The part turns a cam's motion into the swing of a toy's legs. It rocks through 29° on a fixed plastic post, 4.4 mm across, between a shoulder at y 18.6 and a 7 mm washer at y 23.3.

Angles run anticlockwise from aft, seen from the left; y is measured from the toy's centre plane. The pinion to be driven has its axis 22.2 mm from the post at 243°. It has 9 teeth of module 1.2 at 25°, shifted by +0.3 modules, from y 19 to 23, for a step of 28 to 9. With the legs folded, one of its teeth points 3° anticlockwise of the line from its axis to the post. The cam's groove is 3.2 mm wide, from y 16 to 18.4. Its centreline then lies 17 mm from the post at 295.5°, and the part turns clockwise from there. The groove pushes at up to 46° to that path.

A clutch limits the pinion to 220 mN m. Greased. 200,000 a year.

A swing of 29° uses only a few teeth, so I keep five of a 28-tooth gear and leave the rest away. They are shifted inward to match the pinion.

At 220 mN m the pinion's 5.4 mm pitch radius gives 41 N on a tooth. Over 4 mm of width that is about 24 MPa, fit for acetal.

The groove's follower is moulded on: a 3 mm pin, 2.4 mm long, at 17 mm from the post. It carries 40.7 × 16.8 / 17 / cos 46° = 58 N at about 1.35 mm from its root, so it bends at some 30 MPa, which acetal bears too. A steel pin would be stronger, but it would add a part and a press fit that this load doesn't need.

The teeth and the hub have the full 4.4 mm of width. The web between them is 2.2 mm, and a 4.7 mm boss of the same depth backs the follower. The 4.55 mm bore runs freely on the post and has a lead-in at its mouth.

The part in build123d (millimetres):

```python
"""Sector gear. Carries the cam's follower and turns the hip pinion."""

import math
from build123d import *

DRAFT = 1.0
LEAD_IN = 0.25
RUN = 0.15  # the bore's play on the post
BACKLASH = 0.1
STOUT, STOUT_SHIFT = 25, 0.3  # pressure angle and shift of the two stages that bear the clutch's full torque
GROOVE_Y = 16
SECTOR_Y = (18.7, 23.1)
FOLLOWER_D = 3
HIP_MODULE, HIP_PINION, SECTOR_GEAR, HIP_BACKLASH = 1.2, 9, 28, 0.05
HIP_PHASE = 3  # sets a gap of the pinion toward the cam, which goes in past it
SECTOR_WAY, FOLLOWER = 63, (17, -64.5)  # the post's way from the pinion's axis; the follower's distance and way from the post with the legs folded
SECTOR_POST = 4.4


def polar(centre, r, way):
    return (centre[0] + r * math.cos(math.radians(way)), centre[1] + r * math.sin(math.radians(way)))


SECTOR_RATIO = HIP_PINION / SECTOR_GEAR


def spot(axis, u, v, level):
    return Vector({"x": (level, u, v), "y": (u, level, v), "z": (u, v, level)}[axis])


def corners(points):
    ring = [complex(*p) for p in points]
    return list(zip(ring[-1:] + ring[:-1], ring, ring[1:] + ring[:1]))


def inset(points, by):
    """The outline with every side moved in by that much."""
    inward = 1j if sum((b.conjugate() * c).imag for _, b, c in corners(points)) > 0 else -1j
    moved = []
    for a, b, c in corners(points):
        p, q = (b - a) / abs(b - a), (c - b) / abs(c - b)
        moved.append(b + by * inward * (p + q) / (1 + (p.conjugate() * q).real))
    return [(p.real, p.imag) for p in moved]


def sketch(axis, points, level, r=0):
    """A flat outline square to the axis, its corners rounded to r as far as their sides allow."""
    at = lambda p: spot(axis, p.real, p.imag, level)
    if not r:
        return Face(Wire.make_polygon([spot(axis, *p, level) for p in points]))
    arcs = []
    for a, b, c in corners(points):
        p, q = (a - b) / abs(a - b), (c - b) / abs(c - b)
        half = math.acos((p.conjugate() * q).real) / 2
        run = min(r / math.tan(half), 0.45 * abs(a - b), 0.45 * abs(c - b))
        arcs.append((at(b + run * p), at(b + (p + q) / abs(p + q) * run * (1 - math.sin(half)) / math.cos(half)), at(b + run * q)))
    return Face(Wire([e for arc, after in zip(arcs, arcs[1:] + arcs[:1]) for e in (Edge.make_three_point_arc(*arc), Edge.make_line(arc[2], after[0]))]))


def pad(axis, points, start, end, r=0, draft=DRAFT):
    """The outline extruded along the axis, narrowing from start to end by the draft."""
    if not draft:
        return Solid.extrude(sketch(axis, points, start, r), spot(axis, 0, 0, end - start))
    top = inset(points, abs(end - start) * math.tan(math.radians(draft)))
    return Solid.make_loft([sketch(axis, points, start, r).outer_wire(), sketch(axis, top, end, r).outer_wire()], ruled=True)


def post(axis, centre, d, start, end, draft=0.6):
    """A round boss or core pin, d across at start and narrowing toward end."""
    base, high = Plane(spot(axis, *centre, start), z_dir=spot(axis, 0, 0, end - start)), abs(end - start)
    return Solid.make_cone(d / 2, d / 2 - high * math.tan(math.radians(draft)), high, base) if draft else Solid.make_cylinder(d / 2, high, base)


def bore(axis, d, start=-40, end=40, centre=(0, 0)):
    return post(axis, centre, d, start, end, draft=0)


def seat(axis, d, mouth, end, centre=(0, 0)):
    """A hole for a shaft or pin, with a lead-in at its mouth."""
    return bore(axis, d, mouth, end, centre) + post(axis, centre, d + 2 * LEAD_IN, mouth, mouth + math.copysign(LEAD_IN + 0.05, end - mouth), draft=45)


def fan(centre, r, start, end):
    """An outline that takes in the arc from one way to the other."""
    return [centre, *(polar(centre, r, start + (end - start) * k / 4) for k in range(5))]


def cut(*solids):
    add(solids, mode=Mode.SUBTRACT)


def keep(solid):
    add(solid, mode=Mode.INTERSECT)


def within(solid, *limits):
    """What lies inside all the limits."""
    with BuildPart() as common:
        add(solid)
        for limit in limits:
            keep(limit)
    return common.part


def teeth(axis, module, count, start, end, way=0, shift=0, angle=20, backlash=BACKLASH):
    """A spur gear with involute teeth, one of them pointing that way."""
    pitch, slant = module * count / 2, math.radians(angle)
    root, middle, tip = (pitch + module * step for step in (shift - 1.2, shift, min(shift + 0.95, 1.15)))
    base, thick = pitch * math.cos(slant), math.pi / 2 + 2 * shift * math.tan(slant) - backlash / module
    involute = lambda a: math.tan(a) - a
    half = lambda r: math.degrees(thick / count + involute(slant) - involute(math.acos(min(base / r, 1))))
    at = lambda r, side, k: spot(axis, *polar((0, 0), r, way + 360 * k / count + side * half(r)), start)
    edges = [e for k in range(count) for e in (
        Edge.make_three_point_arc(at(root, -1, k), at(middle, -1, k), at(tip, -1, k)), Edge.make_line(at(tip, -1, k), at(tip, 1, k)),
        Edge.make_three_point_arc(at(tip, 1, k), at(middle, 1, k), at(root, 1, k)), Edge.make_line(at(root, 1, k), at(root, -1, k + 1)))]
    return Solid.extrude(Face(Wire(edges)), spot(axis, 0, 0, end - start))


toward, pin, rim, boss = SECTOR_WAY + 180 - (HIP_PHASE - 180 / HIP_PINION) * SECTOR_RATIO, polar((0, 0), *FOLLOWER), HIP_MODULE * SECTOR_GEAR / 2, 4.7
toothed = fan((0, 0), rim + 3, *(toward + pitches * 360 / SECTOR_GEAR for pitches in (-1.5, 3.5)))
with BuildPart() as sector:
    add(within(teeth("y", HIP_MODULE, SECTOR_GEAR, *SECTOR_Y, toward, -STOUT_SHIFT, STOUT, HIP_BACKLASH), pad("y", toothed, 0, 30, draft=0)))
    cut(post("y", (0, 0), 2 * rim - 9, SECTOR_Y[1] + 0.1, SECTOR_Y[0] + 2.2, draft=3))
    add([post("y", (0, 0), SECTOR_POST + 3.2, *SECTOR_Y), bore("y", FOLLOWER_D, GROOVE_Y + 0.3, SECTOR_Y[0], pin), bore("y", boss, SECTOR_Y[0], SECTOR_Y[0] + 2.2, pin)])
    add(pad("y", [polar((0, 0), 3, FOLLOWER[1] + 90), polar(pin, boss / 2 - 0.1, FOLLOWER[1] + 90), pin, polar((0, 0), rim - 3, toward + 30), (0, 0)], SECTOR_Y[0], SECTOR_Y[0] + 2.2, draft=0))
    cut(seat("y", SECTOR_POST + RUN, *SECTOR_Y))

result = sector.part
```
